- Upper steering journal of a rover's rear leg. It joins the leg's knuckle to the steering crank through a bearing in the fork.
- Datum: the leg's walking axis, z up; x along the crank.
- Knuckle: 16 mm bore from z = 22 to 38, cross-drilled 5 mm along x at z = 30. A gearhead lies right below z = 22.
- Bearing: 17 × 35 × 10, lower face at z = 39. Only its inner ring, up to 22.8 mm across, may be touched.
- Crank: 16 mm bore from z = 53 to 71, cross-drilled 5 mm along y at z = 60.
- An encoder's face is at z = 75. Its 6 mm magnet carrier reaches 10 mm below that.
- Bearing, fork and crank are fitted from above, in this order.
- Loads: 90 N m of steering torque, and 2.4 kN sideways at the bearing. The steering rod's thrust, 960 N, acts on the crank at z = 114 and tilts it.
- Four a year.

All the seats are round and on one axis, so this is a turned pin. Everything above the collar steps down towards the top, so that bearing, fork and crank can drop over it.

Torque sets the material. Through a 16 mm section with a 5 mm cross hole, 90 N m gives about 150 MPa of shear. Quenched and tempered 42CrMo4, with a yield of 750 MPa, takes that with room for knocks. The sideways 2.4 kN acts only 6 mm above the knuckle and bends the pin with 14 N m, or 36 MPa. The rod's 960 N bends it far more: it acts 70 mm above the bearing's middle, which makes 67 N m. Both together are at most 82 N m, or 200 MPa in a 16 mm section. With the 150 MPa of shear that comes to an equivalent stress of 330 MPa, still under half the yield.

Both 16 mm ends are turned to 15.97, a slip fit. They can be twisted until the spring pins enter, and retaining compound fills the play. The bearing seat is 17.01, for a light press. A collar 22 across and 1 mm thick spaces the bearing from the knuckle and touches its inner ring only.

The two cross holes stand at right angles, as knuckle and crank do. The magnet's bore stops 2.5 mm above the upper one.

The part in build123d (millimetres):

```python
"""Rear stub. The rear cranks stand square to their knuckles."""

from build123d import *

ENCODER_SHAFT = 6
MAGNET_FROM = -10
LUG_FROM = 22
LUG_TO = 38
STUB_D = 16
LUG_PIN_Z = 30
PIN_D = 5
FORK_Z = 39
KING_BORE = 17
CRANK_Z = 53
CRANK_PIN_Z = 60
SADDLE_TOP = 75


def level(z):
    return Pos(0, 0, z)


FRONT = Rot(90, 0, 0)
HANGING = (Align.CENTER, Align.CENTER, Align.MAX)


def drill(face, points, diameter, depth):
    """Holes into a face of the piece being built."""
    with Locations([face * Pos(*p) for p in points]):
        Cylinder(diameter / 2, depth, align=HANGING, mode=Mode.SUBTRACT)


def bore(face, diameter, depth):
    drill(face, [(0, 0)], diameter, depth)


def turned(start, outside, inside=(), lead=0.4):
    """Half section of a turned piece. Each step is (diameter, the z at which it ends); outer corners get a lead-in chamfer."""
    def stairs(steps):
        begins = [start, *(z for _, z in steps)]
        return [Vector(d / 2, z) for (d, end), begin in zip(steps, begins) for z in (begin, end)]
    outline, points = stairs(outside) + stairs(inside or [(0, outside[-1][1])])[::-1], []
    for before, p, after in zip(outline[-1:] + outline, outline, outline[1:] + outline[:1]):
        a, b = (p - before).normalized(), (after - p).normalized()
        points += [p - a * lead, p + b * lead] if 0 < lead < min(abs(p - before), abs(after - p)) and p.X > 0 and a.cross(b).Z > 0 else [p]
    return Plane.XZ * Face(Wire.make_polygon(points))


KING_SEAT = KING_BORE + 0.01  # k5
STUB_SEAT = STUB_D - 0.03  # a slip fit: the stub is turned until its spring pin enters, and retaining compound then fills the play
STUB_FOOT = [(STUB_SEAT, LUG_TO), (KING_BORE + 5, FORK_Z)]
foot_angle = 90

with BuildPart() as piece:
    top = SADDLE_TOP - 1
    revolve(turned(LUG_FROM + 1, [*STUB_FOOT, (KING_SEAT, CRANK_Z), (STUB_SEAT, top)], lead=0.3), Axis.Z)
    bore(level(SADDLE_TOP), ENCODER_SHAFT, -MAGNET_FROM)
    bore(Rot(0, 0, foot_angle) * Pos(0, -STUB_D, LUG_PIN_Z) * FRONT, PIN_D, 2 * STUB_D)
    bore(Pos(0, -STUB_D, CRANK_PIN_Z) * FRONT, PIN_D, 2 * STUB_D)

result = piece.part
```
